On a portable waterjet carriage used outdoors, this cover closes the front of a greased gear room over the rear end of the drive motor; it comes off for changing brushes, and 300 are needed a year. Measured from the carriage's middle on the tank wall (x forward, z off the wall), it sits on the housing's gasket at z 117, 134 mm wide and ending at x 113.5, and meets a 1.5 mm foam strip on the next cover's end at x 50, to be squeezed to about 1 mm. The motor is 55 mm across with its axis at z 126, has 10 mm brush caps out to y ±28.5 at x 71 and ends at x 92; an M10 × 1.5 breather plug with an 8 mm shank and a 14 mm sealing ring goes in on top, and a shield's roof hangs at z 183, with its front leg at x 115.5.

The motor's axis lies 9 mm above the joint, so the cover needs a flat deck with a round tunnel over the motor. At 300 a year I sand cast that in A356, with 4 mm walls and 1.2° of draft, and mill only the joint face, the seam, the filler's boss and two reliefs for the brush caps.

Inside, the tunnel has a radius of 29.5 mm. That leaves 2 mm round the motor, but alone it would leave only about 0.5 mm at the corners of the brush caps. A sand-cast wall can stray by that much or more and foul them, so I mill a relief at each cap from the joint side: flat for 20 mm about x 71, out to y ±30 and up to z 132, with its ends rounded by a 12 mm cutter. That gives the caps at least 1 mm and leaves 2.9 mm of wall. The tunnel's top is at z 159.5, well under the shield. For a change of brushes the shield must come off first, though: the cover has to rise 153.5 − 117 = 36.5 mm to clear the motor, the roof leaves it 183 − 159.5 = 23.5 mm, and the front leg bars the way forward.

The side rims are 11 mm wide, for four M4 screws with sunk heads. Their holes are 4.3 mm, so the cover can settle only 0.15 mm either way. The foam's gap then stays within 1.15 mm, and the foam is still squeezed by (1.5 − 1.15) / 1.5 = 23%.

The filler's boss rises 4 mm above the deck. With the wall it gives the plug 8 mm of thread, and its 19 mm face takes the 14 mm ring.

CAD program (CadQuery, mm):

```python
"""Rear motor cover."""

from math import hypot, sqrt
import cadquery as cq

LENGTH, WIDTH, CORNER_R = 227, 134, 2
END, SIDE = LENGTH / 2, WIDTH / 2
JOINT_Z, DECK_Z = 117, 126
WALL = 5
DRAFT = 1.2
CAST_R = 3
PAD_R = 5
TUNNEL_R, DECK_EDGE_R = 33.5, 1.5
COVER_WALL, RIM = 4, 11
FRONT_SEAM = 50
SEAM_GAP = 1
COVER_SCREW_Y, COVER_SCREW_X = 61.5, (107, 57)
COVER_SINK_D, COVER_SCREW_SINK = 7.5, 4.5
COVER_HOLE = 4.3  # ISO 273 fine: wherever a cover settles, its seam's foam is squeezed by 23% or more
FILLER, FILLER_Z = (82, -48), 130
FILLER_STEP_D, FILLER_STEP_H, FILLER_BOSS_D = 30, 2, 19
FILLER_D = 10
CAP_X = 71  # the motor's brush caps
RELIEF_L, RELIEF_Y, RELIEF_Z = 20, 30, 132  # the flat's length, and how far out and up it goes
CUTTER_R = 6
BOTH = (-1, 1)

COVER_SCREWS = [(x, s * COVER_SCREW_Y) for x in COVER_SCREW_X for s in BOTH]


def cover_form(wall):
    """The deck and motor tunnel; with a wall, the hollow beneath them."""
    r, deck = TUNNEL_R - wall, DECK_Z - wall
    # The fillets between deck and tunnel are centred at root_y, CAST_R above the deck.
    root_y = sqrt((TUNNEL_R + CAST_R) ** 2 - CAST_R**2)
    reach = r / hypot(root_y, CAST_R)
    crown_y, crown_z = root_y * reach, DECK_Z + CAST_R * reach
    section = (
        cq.Workplane("YZ")
        .moveTo(-WIDTH, JOINT_Z)
        .lineTo(-WIDTH, deck)
        .lineTo(-root_y, deck)
        .tangentArcPoint((-crown_y, crown_z), relative=False)
        .tangentArcPoint((crown_y, crown_z), relative=False)
        .tangentArcPoint((root_y, deck), relative=False)
        .lineTo(WIDTH, deck)
        .lineTo(WIDTH, JOINT_Z)
        .close()
        .extrude(END + 10, both=True)
    )
    length, width, corner, edge_r = (
        (LENGTH - 2 * WALL, WIDTH - 2 * RIM, PAD_R, CAST_R) if wall else (LENGTH, WIDTH, CORNER_R, DECK_EDGE_R)
    )
    outline = (
        cq.Workplane("XY", origin=(0, 0, JOINT_Z))
        .placeSketch(cq.Sketch().rect(length, width).vertices().fillet(corner))
        .extrude(DECK_Z + TUNNEL_R + 1 - JOINT_Z, taper=DRAFT)
    )
    return (
        section.intersect(outline)
        .edges(cq.selectors.NearestToPointSelector((0, SIDE, DECK_Z)))
        .fillet(edge_r)
    )


def filler_boss():
    """The stepped filler boss, standing on the deck."""
    height, at = FILLER_Z - DECK_Z, cq.Vector(*FILLER, DECK_Z)
    step = cq.Solid.makeCone(FILLER_STEP_D / 2, (FILLER_STEP_D - 3) / 2, FILLER_STEP_H, at)
    neck = cq.Solid.makeCone((FILLER_BOSS_D + height) / 2, FILLER_BOSS_D / 2, height, at)
    return (
        cq.Workplane(obj=step)
        .union(cq.Workplane(obj=neck))
        .edges("%CIRCLE")
        .edges(cq.selectors.RadiusNthSelector(1))
        .fillet(CAST_R)
    )


behind_seam = cq.Workplane("XY", origin=(FRONT_SEAM + SEAM_GAP, 0, 0)).box(
    LENGTH, 2 * WIDTH, LENGTH, centered=(False, True, False)
)
casting = cover_form(0).cut(cover_form(COVER_WALL)).intersect(behind_seam).union(filler_boss())

# Milled from the joint side; it only touches the tunnel's walls, beside the brush caps.
cap_reliefs = (
    cq.Workplane("XY", origin=(CAP_X, 0, JOINT_Z))
    .box(RELIEF_L + 2 * CUTTER_R, 2 * RELIEF_Y, RELIEF_Z - JOINT_Z, centered=(True, True, False))
    .edges("|Z")
    .fillet(CUTTER_R)
)

result = (
    casting.cut(cap_reliefs)
    .copyWorkplane(cq.Workplane("XY", origin=(0, 0, DECK_Z)))
    .pushPoints(COVER_SCREWS)
    .cboreHole(COVER_HOLE, COVER_SINK_D, COVER_SCREW_SINK)
    .copyWorkplane(cq.Workplane("XY", origin=(*FILLER, FILLER_Z)))
    .pushPoints([(0, 0)])
    .hole(FILLER_D)
)
```
